- Job: lifts a welding robot's base clear of slag and clamps on the table. It stands between a foot plate and a foot disc, both 12 mm thick, and holds them at least 50 mm apart.
- Datum: the block's vertical centre line, with x and y square to its sides.
- Both neighbours have holes for M10 × 25 countersunk screws at (±42.4, ±42.4) mm.
- Both take 10 × 20 mm dowels, 7 mm deep: the plate at (±55, 0), the disc at (0, ±55).
- Load: 460 N m of tilt, and 570 N m about the vertical if a brake closes at full speed.
- Surroundings: spatter and grinding dust.
- Quantity: 1,500 a year.

The block has to pass tilt and twist between two bolted faces, and its own weight does no harm on a table. I mill it from mild steel, which is cheap and holds M10 threads well, and paint it black.

It is 135 mm square and 56 mm high. The side leaves 7.5 mm of steel outside each dowel hole. Tilt of 460 N m over screw rows 85 mm apart gives 460 / (2 × 0.085) = 2.7 kN a screw.

The dowels take the twist: 570 / 0.11 = 5.2 kN each, or 66 MPa over 78.5 mm². Their holes are reamed 13.3 mm deep, so a 20 mm dowel stands 6.7 mm proud and does not bottom in the neighbour's 7 mm hole.

Threads are 17 mm deep; the screws use 13 mm. Opposite holes share their centre lines, yet about 14 mm of solid steel remains between them. Edges of both faces are chamfered 0.5 mm.

The part in build123d (millimetres):

```python
"""Riser block."""

import math
from collections import namedtuple
from build123d import *

BLOCK_TURN = 28
DOWEL_SLIDE = 1.5  # the slot for the second dowel of a pair is this much longer than wide
LEAD, EDGE = 0.5, 0.3  # lead-in chamfer, broken edge
DRILL_POINT, JIG_POINT = 140, 118
PITCH = {2: 0.4, 2.5: 0.45, 3: 0.5, 4: 0.7, 5: 0.8, 6: 1, 8: 1.25, 10: 1.5, 12: 1, 20: 1, 25: 1.5}  # M12 to M25 are fine threads
CLEARANCE = {2: 2.4, 2.5: 2.9, 3: 3.4, 4: 4.5, 5: 5.5, 6: 6.6, 8: 9, 10: 11}  # ISO 273 medium
SUNK_HEAD = 2.24  # ISO 10642, in diameters
BLOCK_SIDE = 135
BLOCK_HEIGHT = 56
BLOCK_CORNER = 1
BLOCK_CIRCLE = 120
BLOCK_SCREW = 10
BLOCK_DOWEL, BLOCK_DOWEL_CIRCLE, PLATE_BLIND = (10, 20), 110, 7


def sin(angle):
    return math.sin(math.radians(angle))


def cos(angle):
    return math.cos(math.radians(angle))


def tan(angle):
    return math.tan(math.radians(angle))


def at_angles(circle, angles):
    return [(circle / 2 * cos(a), circle / 2 * sin(a)) for a in angles]


def ring(circle, count, phase=0):
    return at_angles(circle, [phase + 360 * k / count for k in range(count)])


def level(z, up=1):
    """A face square to the axis, looking up or down."""
    return Plane((0, 0, z), x_dir=(1, 0, 0), z_dir=(0, 0, up))


def corners(profile):
    """(radius, z) round a half section that is given as (diameter, z) or (diameter, z, chamfer)."""
    points, out = [Vector(p[0] / 2, p[1]) for p in profile], []
    for k, (given, point) in enumerate(zip(profile, points)):
        neighbours = (points[k - 1], points[(k + 1) % len(points)])
        out += [point + (n - point).normalized() * given[2] for n in neighbours] if len(given) > 2 else [point]
    return [(round(p.X, 4), round(p.Y, 4)) for p in out]


def turned(profile, mode=Mode.ADD, on=Plane.XY, rounds=()):
    """Revolves a half section about the z axis of a plane. rounds: (diameter, z, radius) of its rounded corners."""
    with BuildSketch(Plane(on.origin, x_dir=on.x_dir, z_dir=-on.y_dir)) as section:
        Polygon(*corners(profile), align=None)
        for d, z, radius in rounds:
            fillet(section.vertices().sort_by_distance((d / 2, z, 0))[0], radius)
    revolve(section.sketch, Axis(on.origin, on.z_dir), mode=mode)


Holes = namedtuple("Holes", "name kind d face spots depth through", defaults=[False])


def drilled_depth(h):
    """How deep the drill's full diameter goes."""
    return h.depth if h.through else h.depth + {"tap": 1.5 * PITCH.get(h.d, 0) + 0.2, "ream": 0.8}.get(h.kind, 0)


def drill_size(h):
    return round({"tap": h.d - PITCH.get(h.d, 0), "ream": h.d - 0.2, "pin": h.d - 0.2, "sink": CLEARANCE.get(h.d)}.get(h.kind, h.d), 2)


def slotted(h):
    with BuildSketch(h.face) as slots:
        for x, y in h.spots:
            with Locations((x, y)):
                SlotCenterToCenter(DOWEL_SLIDE, h.d, rotation=math.degrees(math.atan2(y, x)))
    extrude(slots.sketch, h.depth, dir=-h.face.z_dir, mode=Mode.SUBTRACT)


def drilled(holes):
    """Cuts groups of holes."""
    for h in holes:
        if h.kind == "slot":
            slotted(h)
            continue
        d, deep = drill_size(h), drilled_depth(h)
        mouth = SUNK_HEAD * h.d if h.kind == "sink" else h.d
        profile = [(0, 0), (mouth, 0)]
        profile += [(d, (d - mouth) / 2), (d, -deep)] if h.kind == "sink" else [(h.d, -h.depth)]
        profile += [(d, -h.depth), (d, -deep)] if deep > h.depth else []
        point = 0 if h.through or h.kind in ("spot", "tick") else d / 2 / tan((JIG_POINT if h.kind == "pin" else DRILL_POINT) / 2)
        with BuildPart(mode=Mode.PRIVATE) as hole:
            turned(profile + [(0, -deep - point)])
        with Locations(h.face), Locations(*h.spots):
            add(hole.part, mode=Mode.SUBTRACT)


def block_spots(turn):
    """The riser's screws, in a piece that is turned so far on the table."""
    return ring(BLOCK_CIRCLE, 4, 45 + BLOCK_TURN - turn)


def block_dowels(angle):
    """The pair in the riser's top lies square to the pair in its foot."""
    return ring(BLOCK_DOWEL_CIRCLE, 2, angle)


def riser_holes():
    faces = level(0, -1), level(BLOCK_HEIGHT)
    return [*[Holes("riser dowels", "ream", BLOCK_DOWEL[0], face, block_dowels(angle), BLOCK_DOWEL[1] - PLATE_BLIND + EDGE) for face, angle in zip(faces, (0, 90))],
            *[Holes("riser screws", "tap", BLOCK_SCREW, face, block_spots(BLOCK_TURN), 17) for face in faces]]


with BuildPart() as part:
    with BuildSketch():
        RectangleRounded(BLOCK_SIDE, BLOCK_SIDE, BLOCK_CORNER)
    extrude(amount=BLOCK_HEIGHT)
    chamfer(part.faces().filter_by(Axis.Z).edges(), LEAD)
    drilled(riser_holes())

result = part.part
```
